Each half of a locking support arm needs a hollow member between its elbow and its ball joint, 4,000 a year. From the elbow's axis, an M16x1 female thread runs from 13.5 to 25.5 mm, followed by a 2.5 mm lock nut, and at the far end a ferrule with an M16x1 thread lies from 151 to 173.5 mm. A 9.5 mm push rod slides through it, guided near the elbow by a press-in bush 11.9 mm outside and 9.5 mm long; locking pulls the member with up to 7.3 kN, and the load bends it with 8.7 N m at the elbow and 15.3 N m toward the ball.

The pull and the bending act together, and the smallest sections are at the threads. I turn the tube from 6061-T6, 152 mm long and 18 mm in diameter, with M16x1 on both ends and a 10 mm bore that clears the rod.

The bush sits in an 11.88 mm counterbore, 10 mm deep, at the elbow end. There the metal under the thread is down to 60 mm²: 7,300 / 60 = 122 MPa of pull, plus 8,700 / 184 = 47 MPa of bending. That makes about 170 MPa, against a yield near 275. At the other end the run-out groove, 14.6 mm across, sees 82 + 64 = 146 MPa.

The counterbore stops short of the run-out groove, so the two thin places do not coincide. The grooves, 2 mm long, let nut and ferrule run fully home. The outside is anodised.

The model, in FreeCAD:

```python
"""Arm tube. The origin is the middle of its length; the elbow's axis crosses at z = -91."""

import FreeCAD as App
import Part
from FreeCAD import Vector

M16 = (16, 1)
PRESS = 0.02  # interference of the bush in the tube
TUBE_D = 18
TUBE_L = 152
TUBE_BORE, TUBE_END = 10, 16  # M16x1
ROD_BUSH = 9.6, 11.9, 9.5  # 3/8 x 15/32 x 3/8 inch; it takes the push rod's side thrust
RELIEF = 0.7, 2  # thread run-out at the lock nut's end and the ferrule's

bottom = Vector(0, 0, -TUBE_L / 2)

thread = Part.makeCylinder(
    M16[0] / 2, TUBE_END - RELIEF[1], Vector(0, 0, TUBE_L / 2 - TUBE_END + RELIEF[1])
)

core = Part.makeCylinder(M16[0] / 2 - RELIEF[0], TUBE_L, bottom)
body = Part.makeCylinder(
    TUBE_D / 2, TUBE_L - 2 * TUBE_END, Vector(0, 0, -TUBE_L / 2 + TUBE_END)
)
tube = core.multiFuse(
    [body, thread, thread.mirror(Vector(0, 0, 0), Vector(0, 0, 1))]
).removeSplitter()

ends = [e for e in tube.Edges if abs(abs(e.CenterOfMass.z) - TUBE_L / 2) < 1e-4]
tube = tube.makeChamfer(0.6, ends)

tube = tube.cut(Part.makeCylinder(TUBE_BORE / 2, TUBE_L + 2, bottom - Vector(0, 0, 1)))
tube = tube.cut(
    Part.makeCylinder((ROD_BUSH[1] - PRESS) / 2, ROD_BUSH[2] + 0.5, bottom)
)

result = tube
Part.show(result)
```
